- Carries one end of a plotter's moving beam, its motor and four wheels; one on each side.
- Datum: Y rail's centre; x rearward, y up. The inner face is 15 from the rail's centre plane.
- Upper axles: M5 at (±35, 29.96). Lower axles: at (±35, −29.96) in eccentric spacers, boss 7.12 × 2.5, offset 0.79 towards x = 0.
- Motor outside: axis (0, 41), M3 on a 31 square, pilot 22, shaft 24. Its pulley, 16 across and 16 long, is fitted first and starts 4 inside the inner face.
- Beam inside: M5 threads at (0, 81) and (0, 101).
- A 10.4 cable sleeve is tied at (20, 94) with a 2.5 × 1 strap.
- Below y = −20, stay within x = ±46. Desk at y = −48.
- Load: 15 N down, 26 N belt pull, 0.45 N sideways at the beam.
- 4,000 a year, at low cost.

Every feature is a through hole in one flat plate, so laser-cut acrylic suits the cost. With no countersinks or other one-sided features, the same plate serves left and right.

It is 8 thick. The pulley then has 24 − 8 − 4 = 12 of shaft inside it, and thicker sheet would take that away. Sideways, the weakest section, across the motor hole, has about 52 of width left, so 0.45 N over 51 mm bends it less than 0.01 mm.

The motor hole is 23, which passes the 16 mm pulley. Upper axle holes are 5.3. Lower ones are 7.2 for the eccentrics' bosses and sit at x = ±34.21, so the axles stand at ±35 in mid-throw. Beam holes are 5.8 for adjustment. Two 3.4 holes, 11.4 apart, take the strap.

The plate is 88 wide at the wheels, narrows to 70 above the motor's axis, and widens rearward at the top. Corners are rounded to 8.

CAD program (build123d, mm):

```python
"""Gantry plate."""

from build123d import *

GRID = 20
V_MOUTH = 9.2
CORES = [(0, GRID / 2), (0, -GRID / 2)]
FOOT_H = 8
RAIL_Z = FOOT_H + 2 * GRID
PLATE_T = 8  # cast acrylic, bought to within 0.6 of its thickness: all screw lengths allow for that
M3_CLEAR, M5_CLOSE, M5_CLEAR = 3.4, 5.3, 5.8
BEAM_Z = 139
WHEEL_D = 24
TREAD_W = 5.2
ECCENTRIC_THROW = 0.79
ECCENTRIC_HOLE = 7.2
PRELOAD = 0.04  # the eccentrics are turned until the wheels just drag, and each tyre's flanks then give about so much
AXLE_V = GRID + WHEEL_D / 2 - (V_MOUTH - TREAD_W) / 2 - PRELOAD  # from the rail's centre, with the wheel seated in the V
Y_WHEELBASE = 70
MOTOR_HOLES = 31
Y_MOTOR_V = 41
GANTRY_OUTLINE = [(-44, -40), (44, -40), (44, 38), (35, 48), (35, 74), (61, 92), (61, 112), (-38, 112), (-38, 86), (-35, 78), (-35, 48), (-44, 38)]
GANTRY_R, PILOT_CLEAR = 8, 23
GANTRY_TIE = (20, 94)
CUFF_D = 10.4
TIE_T = 1
TIE_SPAN = CUFF_D + TIE_T
SIDES = (-1, 1)


def square(pitch, at=(0, 0)):
    """Four places on a square or oblong about a centre."""
    a, b = pitch if isinstance(pitch, tuple) else (pitch, pitch)
    return [(at[0] + i * a / 2, at[1] + j * b / 2) for j in (1, -1) for i in (-1, 1)]


def axle_holes(wheelbase):
    """Two holes for the upper axles, and two for the bosses of the lower axles' eccentrics."""
    with BuildSketch() as holes:
        with Locations(*square((wheelbase, 2 * AXLE_V))[:2]):
            Circle(M5_CLOSE / 2)
        with Locations(*square((wheelbase - 2 * ECCENTRIC_THROW, 2 * AXLE_V))[2:]):
            Circle(ECCENTRIC_HOLE / 2)
    return holes.sketch


def motor_holes(height, *ties):
    """The NEMA 17 face, and a pair of holes for each cable tie."""
    with BuildSketch() as holes:
        with Locations((0, height)):
            Circle(PILOT_CLEAR / 2)
        with Locations(*square(MOTOR_HOLES, (0, height)), *[(x + side * TIE_SPAN / 2, y) for x, y in ties for side in SIDES]):
            Circle(M3_CLEAR / 2)
    return holes.sketch


with BuildPart() as plate:
    with BuildSketch() as outline:
        Polygon(*GANTRY_OUTLINE, align=None)
        fillet(outline.vertices(), GANTRY_R)
    extrude(amount=PLATE_T)
    extrude(axle_holes(Y_WHEELBASE), amount=PLATE_T, mode=Mode.SUBTRACT)
    extrude(motor_holes(Y_MOTOR_V, GANTRY_TIE), amount=PLATE_T, mode=Mode.SUBTRACT)
    with Locations(*[(0, BEAM_Z - RAIL_Z + y) for _, y in CORES]):
        Hole(M5_CLEAR / 2)

result = plate.part
```
